- Links two drives in a robot's waist: the lower rolls the trunk by 20 degrees each way, the upper turns it by 90 each way.
- The roll axis (y, forward = −y) and the turning axis (z) cross at the datum.
- Roll drive: output faces forward at y = −50. Turning drive: output faces down at z = 82.
- Both outputs are 56 mm discs standing 2.5 mm proud, with eight M5 threads on a 44 mm circle.
- A cable bundle of four 3 mm cores leaves the first output's centre and enters the second's. It must not show in front.
- The roll drive's cover is a drum of 56 mm radius about the roll axis, behind the output. Below that axis the cover comes forward to y = −58, with a notch of 40 mm radius about the axis, in which the part's lower end swings.
- Belly covers: M3 screws at x = ±14, z = 78, front and rear. A front cap: two M2 screws at x = ±17.7, z = 17.7.
- Moment: up to 229 N m in any direction.
- One per robot, 100 robots a year.

An angle is the shortest way from a forward-facing output to a downward-facing one. The leg is 10 mm thick, the foot 11.5 mm, and both are 64 mm wide, which leaves 4 mm round each 56 mm disc. Recesses 1.5 mm deep centre the discs, so the M5 screws only clamp; their heads are sunk. They must be of class 12.9: eight at 12 kN hold 8 x 12,000 x 0.15 x 0.022 = 317 N m of twist by friction, while class 8.8, at 7 kN, would slip at 185 N m.

The cable needs a way up inside the leg. Laid two by two, the cores are 6.2 mm wide, so a 6.5 mm slot takes them, and the front cap and belly cover hide it. The foot's underside is at z = 72, 16 mm above the drive's cover, and the bundle runs back through that gap.

Above the disc, the slot leaves a section of 57.5 x 10 mm. At 229 N m it bends at 229,000 / 958 = 239 MPa. That is too near the yield of 6061, so the part is 7075-T6.

I mill the L profile from the side with an 8.5 mm inner radius, then each seat with its through holes in one set-up; the sinks for the screw heads are cut from the opposite face. The leg's end is rounded about the roll axis.

The part in CadQuery (millimetres):

```python
"""Waist bracket. From the roll module's output to the yaw module's."""

import math
import cadquery as cq

PITCH = {2: 0.4, 3: 0.5}
CLEARANCE = {5: 5.5}
COUNTERBORE = {5: 9.5}
SLIP = 0.04  # play of a spigot or bonded seat, taken off the shaft
LEAD_IN = 0.4  # chamfer on seats and spigots
PILOT = 1.5  # a link's recess for the output
BEARING_D = 56  # output face
OUTPUT = (44, 8, 5)  # bolt circle, count, thread
BOSS_R = 32
ROLL_Y = -50
YAW_Z = 82
WAIST_T = 10
WAIST_FOOT = 11.5
WAIST_FRONT = ROLL_Y + PILOT - WAIST_T
CABLE_SLOT = 6


def thread_depth(m, bite):
    return math.ceil(2 * (bite + 1.5 * PITCH[m])) / 2


def tapped(body, workplane, points, m, bite):
    """The blind holes that the screws bite in, with the tap drill going further."""
    depth = thread_depth(m, bite)
    return (
        body.copyWorkplane(workplane)
        .pushPoints(points)
        .hole(m, depth)
        .pushPoints(points)
        .hole(m - PITCH[m], depth + 2 * PITCH[m])
    )


def seat(workplane, d, depth, edge=LEAD_IN):
    """A round seat with its lead-in, sunk below the workplane's origin along its y axis."""
    return (
        workplane.polyline([(0, 0), (d / 2 + edge, 0), (d / 2, -edge), (d / 2, -depth), (0, -depth)])
        .close()
        .revolve(360, (0, 0, 0), (0, 1, 0))
    )


def output_seat(body, recess, heads, thickness, grip, way_d):
    """Where a link sits on a module's output: the recess, the screw holes and the way for the cable."""
    pcd, count, m = OUTPUT
    return (
        body.cut(seat(recess, BEARING_D + SLIP, PILOT))
        .copyWorkplane(heads)
        .pushPoints([(0, 0)])
        .hole(way_d)
        .polarArray(pcd / 2, 180 / count, 360, count)
        .cboreHole(CLEARANCE[m], COUNTERBORE[m], thickness - PILOT - grip)
    )


top, inner = YAW_Z + PILOT, WAIST_FRONT + WAIST_T
under = top - WAIST_FOOT

bracket = (
    cq.Workplane("YZ")
    .polyline([
        (WAIST_FRONT, -BOSS_R), (inner, -BOSS_R), (inner, under),
        (BOSS_R, under), (BOSS_R, top), (WAIST_FRONT, top),
    ])
    .close()
    .extrude(BOSS_R, both=True)
)
bracket = bracket.edges(cq.selectors.NearestToPointSelector((0, inner, under))).fillet(8.5)
bracket = bracket.edges("|Y and <Z").fillet(BOSS_R - 0.5)
bracket = bracket.edges("|Z and >Y").fillet(14)

bracket = output_seat(
    bracket,
    cq.Workplane("XY", origin=(0, inner, 0)),
    cq.Workplane("XZ", origin=(0, WAIST_FRONT, 0)),
    WAIST_T, 3.5, 20,
)
bracket = output_seat(
    bracket,
    cq.Workplane("XZ", origin=(0, 0, top)),
    cq.Workplane(cq.Plane(origin=(0, 0, under), xDir=(1, 0, 0), normal=(0, 0, -1))),
    WAIST_FOOT, 5, 20,
)

cable_slot = (
    cq.Workplane("XZ", origin=(0, inner + 1, 0))
    .center(0, 33)
    .rect(CABLE_SLOT + 0.5, 66)
    .extrude(WAIST_T + 1)
    .edges("|Y")
    .fillet(3.2)
)
bracket = bracket.cut(cable_slot)

# the belly cover's screws, front and back
bracket = tapped(bracket, cq.Workplane("XZ", origin=(0, WAIST_FRONT, YAW_Z - 4)), [(-14, 0), (14, 0)], 3, 6)
bracket = tapped(bracket, cq.Workplane("ZX", origin=(0, BOSS_R, YAW_Z - 4)), [(0, -14), (0, 14)], 3, 6)

# the front cap's screws, hidden by the belly cover
boss = (BOSS_R - 7) * math.sqrt(0.5)
bracket = tapped(bracket, cq.Workplane("XZ", origin=(0, WAIST_FRONT, 0)), [(boss, boss), (-boss, boss)], 2, 4.5)

result = bracket
```
